- Closes the underside of a vehicle's battery bay against snow and slush.
- Datum: the bay's middle; x across the vehicle, y along it.
- Steel cross tubes, 40 mm wide, lie at y = ±295, and lengthwise tubes at x = ±250. Their undersides are flush.
- M5 threads are ready at x = ±110 and ±320 on each cross tube, and at y = ±100 on each lengthwise tube: twelve in all.
- Keep within x = ±365, where other brackets begin, and y = ±330, where the axle's parts move.
- It is fitted at about 20 °C and works down to -20 °C, with salt and knocks from ice.
- It comes off for service. Ten a year.

The tray only has to keep slush out and give when ice hits it, so I use flat 3 mm polypropylene, a copolymer that stays tough in frost. It neither rusts nor holds ice well, and it weighs about 1.2 kg. A laser cuts it from sheet without a tool.

At 690 x 630 mm it covers the cross tubes to their outer edges and goes 25 mm past the last screws. Corners have a radius of 15.

Cold decides the holes. Polypropylene shrinks about 0.14 mm per metre and kelvin more than steel. The corner screws are 435 mm from the middle, so over 40 K they see 2.4 mm. Round holes would load the screws and buckle or split the sheet. All twelve are slots of 5.5 x 12 that point at the middle, which lets an M5 screw move 3.5 mm either way while the sheet stays centred. Wide washers and a light 1 N m on the screws let it slide.

The model, in CadQuery:

```python
"""Undertray. Its slots point at its middle, so that it shrinks and grows on the steel; it slides under wide washers, whose screws take 1 N m."""

from math import atan2, degrees
import cadquery as cq

SIDES = (1, -1)  # left, right
ENDS = (-1, 1)  # nose, tail
TUBE = 40
RAIL_X = 250
BAY_YS = (410, 1000)
BAY_Y = sum(BAY_YS) / 2
UNDERTRAY_SCREW_XS = (-320, -110, 110, 320)
UNDERTRAY_SCREW_Y = 100
UNDERTRAY_SLOT_L = 12
LINER_T = 3
CLEAR = {3: 3.4, 4: 4.5, 5: 5.5, 6: 6.6, 8: 9, 10: 11, 12: 13}


def corners_of(size, inset=0):
    return [(s * (size[0] / 2 - inset), e * (size[1] / 2 - inset)) for s in SIDES for e in ENDS]


sheet = (
    cq.Workplane("XY")
    .rect(2 * UNDERTRAY_SCREW_XS[-1] + 50, BAY_YS[1] - BAY_YS[0] + TUBE)
    .extrude(-LINER_T)
    .edges("|Z")
    .fillet(15)
)

slots = cq.Workplane("XY")
for x, y in [(x, y - BAY_Y) for x in UNDERTRAY_SCREW_XS for y in BAY_YS] + corners_of((2 * RAIL_X, 2 * UNDERTRAY_SCREW_Y)):
    slots = slots.moveTo(x, y).slot2D(UNDERTRAY_SLOT_L, CLEAR[5], degrees(atan2(y, x)))

result = sheet.cut(slots.extrude(-LINER_T))
```
